The cryopump's relief valve needs a port on the vessel's base plate, 125 mm from the inlet axis. Heights are from the plate's outer face.

- Plate: stainless 304, 12 mm thick, with an 18 mm hole.
- Below it, on the vacuum side, a standpipe of 18 mm outside and 16 mm inside continues the passage from the plate's inner face.
- Port face: at 20 mm. The valve's flange is 37 mm across, with six 4.5 mm holes on 29.5 mm, the first 30 degrees from the outward direction. Its tube, 15 mm outside and 12 mm inside, projects 3 mm below the port face and carries a 15 x 2 mm O-ring.

Gas leaves here at up to 20 kPa over atmosphere; otherwise the port holds 1e-9 mbar. Someone will lift the pump, which weighs 35 kg, by the valve, so allow 350 N sideways, 40 mm above the port face. Quantity: 300 a year.

A port that is welded to a 304 plate and must hold 1e-9 mbar is best made of 304 too. It is round throughout, so it is turned from bar, then drilled and tapped.

The root is 17.9 mm across and 12 mm long. It drops into the plate's hole and ends flush with the inner face, where it can be welded together with the standpipe. A weld on the outside only would leave the gap round the root open to the vacuum.

The 15.5 mm bore takes the valve's tube with 0.25 mm all round, and is wider than that tube's 12 mm passage. A step 20.4 mm across and 1.5 mm deep squeezes the 2 mm O-ring by a quarter.

The flange is 42 mm across and 7 mm thick, with six M4 threads that stay 2.5 mm outside the O-ring step.

Lifting by the valve bends the root at its weld: 350 N × 72 mm / 246 mm³ = 102 MPa, which 304 stands.

The part in build123d (millimetres):

```python
"""Relief stub."""

from math import cos, radians, sin
from build123d import *

def polar(r, *angles):
    return [(r * cos(radians(a)), r * sin(radians(a))) for a in angles]


def bolt_circle(d, count, start=0):
    return polar(d / 2, *[start + 360 * k / count for k in range(count)])


SEAT_DEPTH = 1.5
SEAT_WIDTH = 2.7
SLIP = 0.1
EDGE = 0.4
BASE_T = 12
PORT_D, PORT_T, PORT_TUBE, PORT_BORE, PORT_HOLE, PORT_H = 42, 7, 20, 15.5, 18, 20
MATE_PCD = 29.5
RELIEF_SCREWS = bolt_circle(MATE_PCD, 6, 30)
ELBOW_D = 15
CENTRE = [(0, 0)]


def disc(d, z0, z1, at=CENTRE, mode=Mode.ADD):
    with Locations(*[(x, y, (z0 + z1) / 2) for x, y in at]):
        Cylinder(d / 2, abs(z1 - z0), mode=mode)


def bore(d, z0, z1, at=CENTRE):
    disc(d, z0, z1, at, Mode.SUBTRACT)


def ring_seat(d, face, way=-1, at=CENTRE):
    """The step for an O-ring round a spigot of diameter d."""
    bore(d + 2 * SEAT_WIDTH, face, face + way * SEAT_DEPTH, at)


def rim(d, *heights):
    return [e for e in edges().filter_by(GeomType.CIRCLE)
            if abs(2 * e.radius - d) < 0.001 and any((e.arc_center - Vector(0, 0, z)).length < 0.001 for z in heights)]


height = PORT_H
root = BASE_T
screws = RELIEF_SCREWS

with BuildPart() as stub:
    disc(PORT_D, height - PORT_T, height)
    chamfer(rim(PORT_D, height - PORT_T, height), EDGE)
    disc(PORT_TUBE, 0, height)
    disc(PORT_HOLE - SLIP, -root, 0)
    bore(PORT_BORE, -root, height)
    ring_seat(ELBOW_D, height)
    bore(4, height - PORT_T, height, screws)

result = stub.part
```
